A breaker's rotary handle on a cabinet door has a grip in front and this hub between grip and escutcheon. The hub ends the turn, shows the position and takes a padlock.

Heights are from the door, angles anticlockwise from the right.
- Spindle: 20 mm round up to 43 mm, then 12 mm square. The grip's boss sits on the square from 50.5 mm and is bolted down.
- Escutcheon: a ring up to 15 mm, and a 26 mm sleeve up to 42.5 mm.
- Two grooves in the ring, at radius 24 mm, 5.4 wide and 2 deep, must limit the turn to 105 degrees. At ON, their ends are centred at 90 and 270 degrees.
- The ON mark is at 90 degrees, radius 34 mm.
- At RESET, 105 degrees on, a 6 to 7 mm shackle must join the hub to a fixed ear at -45 degrees. Its hole is at radius 35, height 23 mm. The fixed ear starts at radius 28 mm, and its near face is 0.3 mm anticlockwise of the -45 degree line.
- Fingers reach behind the grip at 46 mm.
- 10 Nm by hand; 600 a year.

Skirt, stops, pointer and padlock ear in one piece call for a moulding. I use nylon with 30% glass fibre and 3 mm walls.

The skirt is 54 mm across and covers the grooves. Above it the hub narrows to a neck of about 34 mm, which clears the sleeve and leaves room for fingers behind the grip.

A boss with a 12.1 mm square hole fills the height from 43 to 50.5 mm, so the grip's bolt clamps the hub against the spindle's shoulder.

Two 5 mm pegs at radius 24 mm reach 1.8 mm into the grooves. Each takes 10 / (2 x 0.024) = 208 N, or 208 / (5 x 1.8) = 23 MPa on its side. They are joined to the skirt, which stiffens them.

A fin on the neck points to the marks. The ear is 6 mm thick with an 8 mm hole, and comes to lie beside the fixed ear at RESET. How well it resists a forced turn is to be tested.

An ear 4 mm thick that ended at the skirt would be too weak for a lock. 10 Nm puts 10 / 0.035 = 286 N on it, 8 mm outside the skirt, which it would join over a height of only about 10 mm. That is 286 x 8 / (10 x 4² / 6) = 86 MPa in bending, at a sharp corner, and this nylon breaks at about 110 MPa when damp. So the ear is 6 mm thick, growing away from the fixed ear, and runs in over the skirt to the neck. It is 15 mm high at the skirt's edge and, with its draft, 5.7 mm thick on average, so it bends at 286 x 8 / (15 x 5.7² / 6) = 28 MPa, though still at a sharp corner. Twice as thick as the walls, it may hold small voids in its middle, where bending stresses it least. The fixed ear takes the same 286 N, so I ask the escutcheon's designer for 6 mm there too, growing away from this one, and a root that bears this load. The ears can part along the shackle, so the test must also show how far a padlocked hub turns back.

The part in CadQuery (millimetres):

```python
"""Handle hub."""

from math import acos, tan
import cadquery as cq

QUARTER = 90
HANDLE_SWEEP = QUARTER + 15  # from ON past OFF to RESET, where a tripped breaker latches again
RING_H = 15
SKIRT_D = 54
SKIRT_NECK, SKIRT_Z, SKIRT_R, POINTER = 15, (29, 23.5), 2.5, [(17, 29), (25, 24), (25, 28), (16, 42)]  # middle of the wall: radius and knees; the pointer's outline
GRIP_WALL = 3
GRIP_FLOOR = 55
HANDLE_STOP_R = 24
HANDLE_PEG = 5
STOP_DEPTH = 2
SPINDLE_SQUARE = 12
SQUARE_BOSS = 4.5
SHACKLE_D = 8
EAR_R, EAR_T, EAR_GAP, EAR_TOP, EAR_HOLE, EAR_ANGLE = (28, 42.5), 6, 0.6, 30.5, (35, 23), -45  # ears of escutcheon and hub, which meet at RESET, where the door is barred
PIN_DRAFT = 0.6


def turned(profile):
    """Revolves a profile of (radius, z) about z."""
    return profile.revolve(360, (0, 0), (0, 1))


def strip(points, t, r):
    """Section of a sheet of thickness t that is bent along a middle line, with inside radius r."""
    points = [cq.Vector(*p) for p in points]
    ways = [(b - a).normalized() for a, b in zip(points, points[1:])]
    normals = [cq.Vector(-w.y, w.x) for w in ways]
    bends = []
    for corner, a, b, m, n in zip(points[1:], ways, ways[1:], normals, normals[1:]):
        hand = 1 if a.cross(b).z > 0 else -1
        centre = corner - a * ((r + t / 2) * tan(acos(a.dot(b)) / 2)) + m * (hand * (r + t / 2))
        bends.append((centre, hand, (m, (m + n).normalized(), n)))

    def arcs(off):
        return [[c + v * (off - hand * (r + t / 2)) for v in vs] for c, hand, vs in bends]

    start, end = normals[0] * (t / 2), normals[-1] * (t / 2)
    there = arcs(-t / 2)
    back = [arc[::-1] for arc in reversed(arcs(t / 2))]
    first, last, turn = points[0] - start, points[-1] - end, points[-1] + end
    section = cq.Workplane("XZ").moveTo(first.x, first.y)
    for a, b, c in there:
        section = section.lineTo(a.x, a.y).threePointArc((b.x, b.y), (c.x, c.y))
    section = section.lineTo(last.x, last.y).lineTo(turn.x, turn.y)
    for a, b, c in back:
        section = section.lineTo(a.x, a.y).threePointArc((b.x, b.y), (c.x, c.y))
    final = points[0] + start
    return section.lineTo(final.x, final.y).close()


def padlock_ear(start, foot, side):
    """Stands beside the x axis, from the radius start outward."""
    hole = cq.Workplane("XZ").center(*EAR_HOLE).circle(SHACKLE_D / 2).extrude(2 * EAR_T, both=True)
    return (
        cq.Workplane("XY", origin=((start + EAR_R[1]) / 2, side * (EAR_T + EAR_GAP) / 2, foot))
        .rect(EAR_R[1] - start, EAR_T)
        .extrude(EAR_TOP - foot, taper=1)
        .faces(">X")
        .edges(">Z")
        .fillet(6.5)
        .cut(hole)
    )


def square_boss(body, top):
    """Takes the spindle's square, from the top of a wall downward."""
    foot, across = top - GRIP_WALL - SQUARE_BOSS, SPINDLE_SQUARE + 2 * GRIP_WALL
    boss = (
        cq.Workplane("YX", origin=(0, 0, top - 1))
        .placeSketch(cq.Sketch().rect(across, across).vertices().fillet(GRIP_WALL))
        .extrude(top - 1 - foot, taper=1)
    )
    square = (
        cq.Workplane("XY", origin=(0, 0, foot))
        .rect(SPINDLE_SQUARE + 0.1, SPINDLE_SQUARE + 0.1)
        .extrude(top - foot)
    )
    return body.union(boss).cut(square)


def handle_hub():
    r, top, (knee, shoulder) = (SKIRT_D - GRIP_WALL) / 2, GRIP_FLOOR - SQUARE_BOSS - GRIP_WALL / 2, SKIRT_Z

    # stop pegs
    pegs = (
        cq.Workplane("YX", origin=(0, 0, knee))
        .pushPoints([(-HANDLE_STOP_R, 0), (HANDLE_STOP_R, 0)])
        .circle((HANDLE_PEG + 0.3) / 2)
        .extrude(knee - (RING_H - STOP_DEPTH + 0.2), taper=PIN_DRAFT)
    )
    under_skirt = turned(
        cq.Workplane("XZ")
        .polyline([(0, 0), (SKIRT_D / 2, 0), (SKIRT_D / 2, shoulder - GRIP_WALL / 2), (SKIRT_NECK, knee), (0, knee)])
        .close()
    )
    pegs = pegs.intersect(under_skirt)

    skirt = turned(
        strip([(0, top), (SKIRT_NECK, top), (SKIRT_NECK + 1, knee), (r - 0.2, shoulder), (r, RING_H + 0.1)], GRIP_WALL, SKIRT_R)
    )
    pointer = cq.Workplane("YZ").polyline(POINTER).close().extrude(GRIP_WALL / 2, both=True)
    # the ear runs in over the skirt to the neck, and leaves the hollow under the skirt free
    rim = SKIRT_D / 2 - 1
    hollow = turned(
        cq.Workplane("XZ")
        .polyline([(0, 0), (rim, 0), (rim, shoulder - GRIP_WALL / 2), (SKIRT_NECK, knee), (0, knee)])
        .close()
    )
    ear = padlock_ear(SKIRT_NECK, RING_H + 0.1, -1).cut(hollow).rotate((0, 0, 0), (0, 0, 1), EAR_ANGLE - HANDLE_SWEEP)

    body = skirt.union(pegs).union(pointer).union(ear)
    return square_boss(body, GRIP_FLOOR - SQUARE_BOSS)


result = handle_hub()
```
